Design one folding blade for a two-bladed drone propeller that turns anticlockwise seen from above. The propeller is 635 mm across with 254 mm pitch, and each blade lifts up to 39 N. Its top speed is 4,500 rpm.

Datum is the blade's pivot, 20 mm from the motor's axis. There an 8 mm post stands in a gap 6.7 mm high, which also holds a 1.6 mm plastic washer above the blade and a wave spring 0.6 mm high below it. The hub's flat flank is 11.05 mm from the pivot, toward the motor. The blade must swing past it from straight out to folded on either side, and come to rest against it there. Spin throws the blade open. It flies in spray and now and then touches a twig. We use 200 of these a year.

Twist, camber and thin edges must repeat from blade to blade for balance, so it is moulded, in PA6-GF30 for stiffness. Both edges keep a land of 0.9 mm so that the mould fills and closes on a solid rim.

The eye has to hold the pull of spin. About 40 g with its centre 0.14 m from the axis, at 471 rad/s, gives 1.2 kN. Beside the 8.2 mm bore the eye has 13.8 x 4.5 = 62 mm², so 20 MPa; bending from the lift comes on top and needs a spin test. The eye is 22 mm wide with a round end inside 11 mm of the pivot: it passes the hub's flank, and its straight sides rest there when folded.

The chord grows to 53 mm at 96 mm out, where full pitch begins, and thickness falls from 4.5 to 1.2 at the tip. The blade rises by 9 mm toward 270, so that spin bends it down against the lift. Beyond that the tip turns down again.

CAD program (build123d, mm):

```python
"""Anticlockwise blade."""

from math import pi
from build123d import *

CUT = Mode.SUBTRACT
PROP_PITCH = 254
PIVOT_R = 20
POST_D = 8
EYE_D = 22
EYE_T = 4.5
NECK_L = 24
EDGE_LAND = 0.9
BLADE_ROWS = [  # from the pivot: distance, leading edge, trailing edge, share of the pitch, thickness, rise
    (24, 11, -11, 0, 4.5, 0), (48, 15, -17, 0.45, 4.4, 0.3), (72, 21, -28, 0.88, 4.2, 1), (96, 22, -31, 1, 4, 1.8),
    (144, 20, -28, 1, 3.4, 3.6), (192, 17, -24, 1, 2.8, 5.6), (240, 13, -20, 1, 2.2, 7.8), (270, 9, -17, 1, 1.8, 9),
    (285, 3, -16, 1, 1.5, 7.5), (297.5, -5, -15, 1, 1.2, 3)]


def rounded(points):
    """A polygon from (x, y) or (x, y, corner radius)."""
    with BuildSketch() as sketch:
        with BuildLine():
            Polyline(*[p[:2] for p in points], close=True)
        make_face()
        for p in points:
            if len(p) > 2 and p[2]:
                fillet(sketch.vertices().sort_by_distance((*p[:2], 0))[0], p[2])
    face = sketch.face()
    return face if face.normal_at().Z > 0 else -face


def blade_rows(count=24):
    """Stations at even steps on a smooth curve through the named ones."""
    rows = BLADE_ROWS
    rates = [[(v - u) / (b[0] - a[0]) for u, v in zip(a, b)] for a, b in zip(rows, rows[1:])]
    slopes = [[1, *[0] * 5], *([2 * p * q / (p + q) if p * q > 0 else 0 for p, q in zip(a, b)] for a, b in zip(rates, rates[1:])), rates[-1]]
    for i in range(count):
        x = rows[0][0] + (rows[-1][0] - rows[0][0]) * i / (count - 1)
        k = max(j for j in range(len(rows) - 1) if rows[j][0] <= x)
        h = rows[k + 1][0] - rows[k][0]
        t = (x - rows[k][0]) / h
        yield [(1 + 2 * t) * (1 - t) ** 2 * a + t * (1 - t) ** 2 * h * p + t * t * (3 - 2 * t) * b + t * t * (t - 1) * h * q for a, b, p, q in zip(rows[k], rows[k + 1], slopes[k], slopes[k + 1])]


def blade_line(row, hand, side):
    """Points from the leading edge back: the upper face (side 1), the camber line (0) or the lower face (-1)."""
    x, lead, trail, share, thick, rise = row
    slope, foil = share * PROP_PITCH / (2 * pi * (x + PIVOT_R)), min(1.4 * share, 1)
    points = []
    for u, full in ((0, 0), (0.06, 0.55), (0.16, 0.88), (0.3, 1), (0.5, 0.88), (0.75, 0.5), (1, 0)):
        y = lead + (trail - lead) * u
        camber = foil * 0.12 * (lead - trail) * u * (1 - u)
        depth = thick * (1 - foil) + foil * (EDGE_LAND + (thick - EDGE_LAND) * full)
        points.append(Vector(x, hand * y, rise + slope * y + camber + side * depth / 2))
    return points


def through(points):
    return Edge.make_spline(points, parameters=[0, 0.06, 0.16, 0.3, 0.5, 0.75, 1])


hand = 1

sections = []
for row in blade_rows():
    upper, lower = blade_line(row, hand, 1), blade_line(row, hand, -1)
    sections.append(Face(Wire([through(upper), Edge.make_line(upper[-1], lower[-1]), through(lower), Edge.make_line(lower[0], upper[0])])))
with BuildPart() as wing:
    loft(sections)
    extrude(rounded([(NECK_L, -EYE_D / 2), (NECK_L, EYE_D / 2), (-EYE_D / 2 + 1, EYE_D / 2, EYE_D / 2 - 1), (-EYE_D / 2 + 1, -EYE_D / 2, EYE_D / 2 - 1)]), EYE_T / 2, both=True)
    Cylinder(POST_D / 2 + 0.1, EYE_T, mode=CUT)

result = wing.part
```
